- Keeps fingers out of a tangential fan when a heater's front is off. A 12 mm test finger must not enter.
- Datum: the fan's front top edge, and its middle.
- The fan is 306 long. Its mouth is open over the front face, 98 high, and over the top for 46 back. The 60 mm rotor comes within 6 of the front face.
- Its outlet is 304 x 31 mm; the guard must not throttle it.
- Behind the mouth an upright plate faces forward, 46 back and 23 high above the fan. Fixing points: M4 nuts in the plate, 110 either side of the middle, 10.5 above the fan's top.
- A gas pipe passes in front: stay within 10 of the fan's face.
- It must come off from the front, before the fan.
- Room air, 3,000 a year.

Two open faces at right angles call for one sheet folded over the edge between them. I use 1 mm galvanised steel, laser cut, with two bends: a 98 mm front, a 47 mm top and a 17 mm flange that stands against the plate. Two 4.5 mm holes in the flange take screws from the front.

The slots are 4 mm wide. Slots of 8 mm would stop the 12 mm shank of a test finger, but not its tapered tip, nor a small finger, and the rotor turns only 8 mm behind the grille's outer face. ISO 13857 asks for 20 mm behind an 8 mm slot, so that grille would be 12 mm short. Behind a 4 mm slot 2 mm is enough.

The slots sit at 7 mm pitch, 42 on each face, with 3 mm bars between. At 84 mm long in front and 33 mm on top they open about 194 cm², 2.1 times the fan's outlet of 94 cm².

The front stands 1 mm off the fan and the top 0.5 mm, so the ends need no cheeks. Its outer face is 2 mm ahead of the fan, well clear of the pipe.

The model, in CadQuery:

```python
"""Fan grille. Keeps fingers out of the fan's mouth.

The origin is on the upright plate's face, in the middle, 46 behind and 0.5 above the fan's front top edge.
x runs along the fan, y to the back and z up.
"""

import cadquery as cq

T, BEND_R, FLANGE = 1, 1, 15
SET = T + BEND_R  # from an outside corner to the flat
SCREW_HOLE = 4.5
FAN_X = 153
FAN_Y = 178
FAN_Z = 85
FAN_TOP = 143
AIR_SLOT_Y = (189, 220)
FAN_MOUTH = (36, 40)
GRILLE_SLOT, GRILLE_PITCH, GRILLE_COUNT, GRILLE_WEB, GRILLE_SCREW_X = 4, 7, 42, 7, 110  # wider slots would let a fingertip too near the rotor
SIGNS = (-1, 1)


def bend(y, z):
    """The edge along x at this corner of the folded sheet."""
    return cq.selectors.NearestToPointSelector((0, y, z))


deep, high = AIR_SLOT_Y[0] - T - FAN_Y + FAN_MOUTH[0] + BEND_R, FAN_TOP - FAN_Z + FAN_MOUTH[1]

# Folded sheet: front, top and screw flange
grille = (
    cq.Workplane("YZ")
    .polyline([
        (-deep, -high), (-deep, 0), (0, 0), (0, FLANGE + SET),
        (-T, FLANGE + SET), (-T, T), (-deep - T, T), (-deep - T, -high),
    ])
    .close()
    .extrude(FAN_X, both=True)
    .edges(bend(-deep, 0) + bend(-T, T))
    .fillet(BEND_R)
    .edges(bend(-deep - T, T) + bend(0, 0))
    .fillet(SET)
)

# Air slots in the front and the top
for plane, y, long in (("XZ", -deep, high), ("XY", 0, deep)):
    slots = (
        cq.Workplane(plane, origin=(0, y, 0))
        .center(0, -long / 2)
        .rarray(GRILLE_PITCH, 1, GRILLE_COUNT, 1)
        .slot2D(long - 2 * GRILLE_WEB, GRILLE_SLOT, 90)
        .extrude(SET, both=True)
    )
    grille = grille.cut(slots)

# Screw holes in the flange
screws = (
    cq.Workplane("XZ")
    .pushPoints([(s * GRILLE_SCREW_X, FLANGE - 5) for s in SIGNS])
    .circle(SCREW_HOLE / 2)
    .extrude(SET, both=True)
)

result = grille.cut(screws)
```
